- Upright pivot that carries and steers the drive wheel of a cellar robot; ten a year.
- Datum: top face of the wheel fork's plate, which is 12.7 mm thick with a 40.2 mm hole on the steering axis. The floor is 245 mm below.
- Two 6012 bearings (60 x 95 x 18): the lower one's underside is at 47 mm, the upper one's top at 155 mm. The wheel's load goes up into the lower one.
- Steering gear above them: bore 50, hub from 155 to 211 mm, driven by a 14 x 9 x 45 key. It turns the pin with 300 N m, at most 500 N m, through 92 degrees each way.
- Worst load: 6 kN upward, and 5.0 kN horizontally at the floor.
- Free height: 290 mm above the datum.
- Salty damp reaches it.

The horizontal force governs. At the lower bearing's shoulder, 292 mm above the floor, 5.0 kN makes 1,460 N m. On the 60 mm seat that is 1,460,000 / 21,200 = 69 MPa, which stainless 304 carries.

The pin steps down upward so that everything goes on from above:

- A 40 mm pilot, 10 mm long, centres it in the fork's plate before welding.
- A 70 mm collar, 47 mm high, stands on the fork and pushes the wheel's load into the lower bearing.
- The seat for both bearings is 60.02 mm, a light press fit.
- The top is 49.95 mm for the gear, ending 6 mm above its hub.

The keyway is milled to 19.5 mm from the axis. At the peak of 500 N m the key's flank in the hub carries 20,000 / (31 x 3.5) = 184 MPa. All the diameters are turned between chuck and centre, so the seats run true to each other.

The model, in CadQuery:

```python
"""King pin. z is measured from the floor, so the brief's datum, the top of the fork's plate, lies at z = 245."""

import cadquery as cq

LEAD, TIGHT = 0.5, 0.02  # chamfer of shafts and bores; interference of a bearing's seat
FORK_TOP = 245
HOUSING_Z, PIN_BEARING = (280, 400), (60, 95, 18)  # 6012-2RS
PIN_PILOT = (40, 10)


def step(diameter, z0, z1):
    """One cylindrical step of the turned pin, from z0 to z1."""
    return cq.Workplane("XY", origin=(0, 0, z0)).circle(diameter / 2).extrude(z1 - z0)


SEAT_Z = (HOUSING_Z[0] + 12, HOUSING_Z[1])  # the lower bearing's underside, the upper one's top
PIN_KEY = (14, 9, 45)
PIN_KEY_Z = 428
PIN_KEY_FLOOR = 19.5

pilot = step(PIN_PILOT[0], FORK_TOP - PIN_PILOT[1], FORK_TOP).faces("<Z").edges().chamfer(LEAD)
collar = step(70, FORK_TOP, SEAT_Z[0]).faces("|Z").edges().chamfer(LEAD)
seat = step(PIN_BEARING[0] + TIGHT, SEAT_Z[0], SEAT_Z[1] - 1).faces(">Z").edges().chamfer(LEAD)
end = step(49.95, SEAT_Z[1] - 1, 462).faces(">Z").edges().chamfer(LEAD)

keyway = (
    cq.Workplane("YZ", origin=(PIN_KEY_FLOOR, 0, PIN_KEY_Z))
    .slot2D(PIN_KEY[2], PIN_KEY[0], 90)
    .extrude(10)
)

result = pilot.union(collar).union(seat).union(end).cut(keyway)
```
